- Large wheel of a right-angle 3:1 gear pair in a prosthetic hand. It also slips as part of an overload clutch.
- Datum: the point where the two axes cross. Distances run along the wheel's axis.
- The mating pinion has 12 straight bevel teeth, module 0.7 at the outer end, with a profile shift of +0.35.
- The wheel turns on a 7.96 mm spigot that ends at 6.2 mm.
- A flat friction washer of 15.6 mm presses on it at 4.3 mm, from the pinion's side.
- From the other side a cone plate presses with 750 N. Its half angle is 15 degrees, its front lies at 6.8 mm, and at 8.9 mm it measures 20.6 mm.
- Torque: 2.7 N m in use, 3.4 N m when slipping.
- Grease, 1,500 a year.

Three jobs meet in one ring of metal: 36 teeth, a flat friction face and a conical one. Cutting tapered teeth piece by piece is slow, so I have the wheel injection moulded in steel and hardened. Only the bore and the cone, which have to run true, are ground. The mould also gives every tooth root a radius, 0.25 mm at the outer end and 0.17 mm at the inner, which eases the bending there. At 3.4 N m the teeth take about 320 N.

The teeth lie between roughly 8.5 and 12.8 mm radius. Inside them a recess of 16.4 mm lets the washer reach the web. The web is 2 mm thick and has an 8 mm bore, which leaves 0.04 mm of play on the spigot.

Behind the web the rim is hollowed to the plate's 15 degree cone. The floor lies 0.5 mm short of the plate, so the cone can wear in without bottoming. About 2.6 mm of rim remains round its wide end.

The model, in CadQuery:

```python
"""Bevel wheel. The axes cross at the origin and the wheel lies below it: the brief's distances run along -z."""

import math
from itertools import pairwise
import cadquery as cq


def polar(radius, angle):
    return radius * math.cos(math.radians(angle)), radius * math.sin(math.radians(angle))


BEVEL_MODULE, BEVEL_Z, BEVEL_SHIFT, BEVEL_BACKLASH, BEVEL_ROOT_R = 0.7, (12, 36), 0.35, 0.07, 0.25
WHEEL_R, WHEEL_WEB, WHEEL_BACK, WHEEL_BORE = (8.5, 12.8), (4.3, 6.3), 8.9, 8
CONE_D = 20.6
CONE_ANGLE = 15


def cone_d(y):
    return CONE_D - 2 * (WHEEL_BACK - y) * math.tan(math.radians(CONE_ANGLE))


def section(outside, bore):
    """Half the section of a turned piece."""
    return cq.Workplane("XZ").polyline([(d / 2, z) for d, z in [*outside, *bore[::-1]]]).close()


def flank(module, teeth, shift, backlash, radius):
    """Half the angle of an involute tooth at that radius."""
    pressure, pitch = math.radians(20), module * teeth / 2
    roll = math.acos(min(pitch * math.cos(pressure) / radius, 1))
    half = (module * (math.pi / 2 + 2 * shift * math.tan(pressure)) - backlash) / 2 / pitch
    return math.degrees(half + math.tan(pressure) - pressure - math.tan(roll) + roll)


def bevel_teeth(which, near, far):
    """Straight bevel teeth with round roots, between two planes under the apex, drawn on the back cone."""
    teeth, shift = BEVEL_Z[which], BEVEL_SHIFT * (1 - 2 * which)
    cone, reach = math.atan2(teeth, BEVEL_Z[1 - which]), BEVEL_MODULE * math.hypot(*BEVEL_Z) / 2
    virtual = teeth / math.cos(cone)
    pitch = BEVEL_MODULE * virtual / 2
    radii = [pitch + BEVEL_MODULE * (shift + depth) for depth in (-1.25, -0.7, -0.3, 0.1, 0.55, 1)]
    points = [polar(r, flank(BEVEL_MODULE, virtual, shift, BEVEL_BACKLASH, r)) for r in radii]
    # half the gap between two teeth
    gap = (
        cq.Workplane("XY")
        .spline(points)
        .lineTo(*polar(radii[-1], 180 / virtual))
        .lineTo(*polar(radii[0], 180 / virtual))
        .close()
        .extrude(1)
        .edges(cq.selectors.NearestToPointSelector((*points[0], 0.5)))
        .fillet(BEVEL_ROOT_R)
    )
    edges = gap.faces("<Z").edges().vals()
    curves = sorted((e for e in edges if e.geomType() != "LINE"), key=lambda e: e.Center().x)
    side = [
        sorted(
            (
                math.tan(cone + math.atan((math.hypot(p.x, p.y) - pitch) / reach)),
                math.degrees(math.atan2(p.y, p.x)) / math.cos(cone),
            )
            for p in (edge.positionAt(k / 5) for k in range(6))
        )
        for edge in curves
    ]
    side[1][0] = side[0][-1]  # the flank starts where the round root ends

    def outline(depth):
        flanks = [
            [
                [cq.Vector(*polar(r * depth, 360 * k / teeth + way * half), -depth) for r, half in curve[::-way]]
                for curve in side[::-way]
            ]
            for k in range(teeth)
            for way in (-1, 1)
        ]
        edges = []
        for a, b in pairwise([*flanks, flanks[0]]):
            edges += [cq.Edge.makeSpline(curve) for curve in a]
            edges.append(cq.Edge.makeLine(a[-1][-1], b[0][0]))
        return cq.Wire.assembleEdges(edges)

    return cq.Solid.makeLoft([outline(near), outline(far)], True)


stock = 0.0

(toe, heel), (web, floor), bore = WHEEL_R, WHEEL_WEB, WHEEL_BORE - stock
outside = [(2 * heel + 0.2, -WHEEL_BACK), (2 * heel, -3), (2 * heel - 2, -2.2)]
inside = [
    (CONE_D - stock, -WHEEL_BACK),
    (cone_d(floor) - stock, -floor),
    (bore, -floor),
    (bore, -web),
    (2 * toe - 0.6, -web),
    (2 * toe + 0.4, -2.2),
]
blank = section(outside, inside).revolve(360, (0, 0, 0), (0, 1, 0))
back = cq.Workplane("XY", origin=(0, 0, -WHEEL_BACK)).circle(heel + 1).extrude(WHEEL_BACK - 5.6)

result = cq.Workplane(obj=bevel_teeth(1, 2, 6)).union(back).intersect(blank)
```
